The back of a toy robot's head closes it for good once face, ears and neck are in place. Measure from the point midway between the ears, z up, back +y.

- Seam at y = 0: an oval 114.6 wide, 51 above and 42.5 below. The front shell has a tongue there, 1.5 high, its outside 1.15 under the skin.
- The front shell's 4.8 mm screw bosses, for 2.3 mm thread, end at y = -11, at (±22, 28) and (±22, -21).
- Two ears on the x axis, 39.5 mm across, each with a 43.4 mm flange, 1.5 thick, from 45.5 out; a 1.8 mm notch faces back.
- Neck on the z axis, 45 mm across; 50 mm flange, 1.5 thick, underside at z = -31.5; a 3.3 mm notch faces back.
- None of the three may turn or pull out under 30 N.
- Children handle it, so no sharp edges.
- 100,000 a year.

This shell is a deep, smooth bowl, 46 mm from seam to back, moulded in ABS with a 2.2 mm wall. Its sides lean in from the seam so that it leaves the mould.

The screws have to reach bosses 11 mm in front of the seam. Four wells, 5.2 mm across, run from the back skin right through to them and end in 1.5 mm floors. An 8 mm screw then has 6.5 mm in the boss, and its head is far out of a child's reach. The wells' mouths are not: left plain, their rims would be sharp, with an edge of under 60° on the outer side, where the back slopes away. So all four rims have a 0.5 mm radius.

Slotted ribs hold the back half of each flange, six to a flange, with a seventh in the notch as a key. Closing the shell locks ears and neck with no further fasteners.

A rebate takes the tongue with 0.15 mm of play at its outside and 0.2 mm at its tip, so the outer edges meet first and the joint line stays closed.

The model, in CadQuery:

```python
"""Head rear."""

import math
import cadquery as cq

WALL = 2.2
THIN = 1.5
RIB = 1.1
STOUT_RIB = 1.3
DRAFT = 0.6
PLAY = 0.15
LIP_H, LIP_IN = 1.5, 1.15  # tongue on a seam: its height, and how far it lies under the skin
CLEAR_D = 2.6
WELL_D = 5.2  # takes a screw's head or a boss
WELL_ROUND = 0.5  # the soft rim of a well's mouth, which children can touch
HEAD_Z = 169
NECK_D, NECK_FLANGE_D, NECK_FLANGE_Z = 45, 50, 137.5
NECK_KEY_T = 2.6
CLASP_AT, CLASP_H, CLASP_BACK = (5.5, 10.5, 15.5), 21, 7  # the ribs that carry neck and ears
HEAD_OVAL = (57.3, 51, 42.5, 2.25, 2.3)
HEAD_BACK, HEAD_BACK_FULL = 46, 2.15
HEAD_SCREWS, HEAD_SCREW_Y = ((22, 28), (22, -21)), -11
EAR_D = 39.5
EAR_ROOT = 45.5
EAR_FLANGE_D = 43.4
SIDES = (1, -1)


def sin(degrees):
    return math.sin(math.radians(degrees))


def cos(degrees):
    return math.cos(math.radians(degrees))


def tan(degrees):
    return math.tan(math.radians(degrees))


def pairs(*points):
    return [(side * x, z) for x, z in points for side in SIDES]


def grown(size, by):
    return (size[0] + by, size[1] + by, size[2] + by, *size[3:])


def on_oval(size, angle):
    high, full = (size[1], size[3]) if sin(angle) > 0 else (size[2], size[4])
    r = (abs(cos(angle)) ** full + abs(sin(angle)) ** full) ** (-1 / full)
    return size[0] * r * cos(angle), high * r * sin(angle)


def oval(size, y):
    points = [cq.Vector(x, y, z) for angle in range(-90, 270, 15) for x, z in [on_oval(size, angle)]]
    edge = cq.Edge.makeSpline(points, periodic=True, parameters=list(range(len(points) + 1)))
    return cq.Wire.assembleEdges([edge])


def oval_plate(size, y0, y1):
    return cq.Workplane(obj=cq.Solid.makeLoft([oval(size, y0), oval(size, y1)], True))


def head_skin(inset=0.0):
    """The rear half of the head as a solid, that far under its skin."""
    size, rows = grown(HEAD_OVAL, -inset), []
    for angle in range(0, 89, 8):
        r = (cos(angle) ** HEAD_BACK_FULL + sin(angle) ** HEAD_BACK_FULL) ** (-1 / HEAD_BACK_FULL)
        share = r * cos(angle) * (1 - 0.015 * sin(angle))  # leans in from the seam by the draft
        rows.append(oval((*(v * share for v in size[:3]), *size[3:]), (HEAD_BACK - inset) * r * sin(angle)))
    return cq.Workplane(obj=cq.Solid.makeLoft(rows))


EARS = {hand: cq.Plane((0, 0, 0), (0, 1, 0), (hand, 0, 0)) for hand in SIDES}


def clasps(place, d, flange_d, low, high, key):
    """Seven ribs round a flange between low and high on a z axis: six are slotted for it, the middle one is its key."""
    back, hook, root, neck = low - CLASP_BACK - 1, d / 2 - THIN, flange_d / 2 + PLAY, d / 2 + PLAY
    slot = (
        cq.Workplane("XZ")
        .polyline([
            (0, back), (hook, back), (hook, low - 0.16), (root, low - 0.08),
            (root, high + 0.08), (neck, high + 0.13), (neck, low + 30), (0, low + 30),
        ])
        .close()
        .revolve(360, (0, 0, 0), (0, 1, 0))
    )

    def ribs(at, thick, length=32):
        """Ribs that grow with the draft toward their roots."""
        grow = length * tan(DRAFT)
        plane = cq.Plane((8, 0, low - CLASP_BACK + CLASP_H / 2), (0, 1, 0), (0, 0, -1))
        return (
            cq.Workplane(plane)
            .pushPoints([(y, 0) for y in at])
            .wedge(thick, length, CLASP_H, -grow, -grow, thick + grow, CLASP_H + grow, centered=(True, False, True))
        )

    slotted = ribs([hand * y for y in CLASP_AT for hand in SIDES], STOUT_RIB).cut(slot)
    middle = ribs([0], key).cut(cq.Workplane("XY", origin=(0, 0, back)).circle(neck).extrude(40))
    return cq.Workplane(obj=slotted.union(middle).val().moved(place.location))


def head_wells(d, start, length=70):
    """Round posts at the screws, growing with the draft toward the back."""
    return cq.Workplane(obj=cq.Compound.makeCompound([
        cq.Solid.makeCone(d / 2, d / 2 + length * tan(DRAFT), length, cq.Vector(x, start, z), cq.Vector(0, 1, 0))
        for x, z in pairs(*HEAD_SCREWS)
    ]))


inside = head_skin(0.5)
shell = (
    head_skin()
    .cut(head_skin(WALL))
    .cut(oval_plate(grown(HEAD_OVAL, PLAY - LIP_IN), -1, LIP_H + 0.2))  # rebate
)

# the ribs that carry neck and ears
neck_place = cq.Plane((0, 0, NECK_FLANGE_Z + THIN - HEAD_Z), (0, 1, 0), (0, 0, -1))
shell = shell.union(clasps(neck_place, NECK_D, NECK_FLANGE_D, 0, THIN, NECK_KEY_T).intersect(inside))
for hand in SIDES:
    ear_clasps = clasps(EARS[hand], EAR_D, EAR_FLANGE_D, EAR_ROOT, EAR_ROOT + THIN, RIB)
    shell = shell.union(ear_clasps.intersect(inside))

# the screws' wells
block = cq.Workplane("XY").box(60, 1 - HEAD_SCREW_Y, 61, centered=False).translate((-30, HEAD_SCREW_Y - 1, -27))
shell = shell.union(head_wells(WELL_D + 2.4, HEAD_SCREW_Y).intersect(inside.union(block)))

# The holes for ears and neck, half in each shell.
shell = shell.cut(
    cq.Workplane("XY", origin=(0, 0, NECK_FLANGE_Z - HEAD_Z)).circle(NECK_D / 2 + PLAY).extrude(-50)
)
for hand in SIDES:
    shell = shell.cut(
        cq.Workplane(EARS[hand]).workplane(offset=EAR_ROOT + 1).circle(EAR_D / 2 + PLAY).extrude(50)
    )

shell = shell.cut(head_wells(WELL_D, HEAD_SCREW_Y + THIN))
shell = shell.cut(
    cq.Workplane("XZ", origin=(0, HEAD_SCREW_Y - 1, 0))
    .pushPoints(pairs(*HEAD_SCREWS))
    .circle(CLEAR_D / 2)
    .extrude(-4)
)

skin = max(shell.faces().vals(), key=lambda face: face.Area())
rims = skin.innerWires()  # the wells' mouths in the back skin
result = shell.newObject([edge for rim in rims for edge in rim.Edges()]).fillet(WELL_ROUND)
```
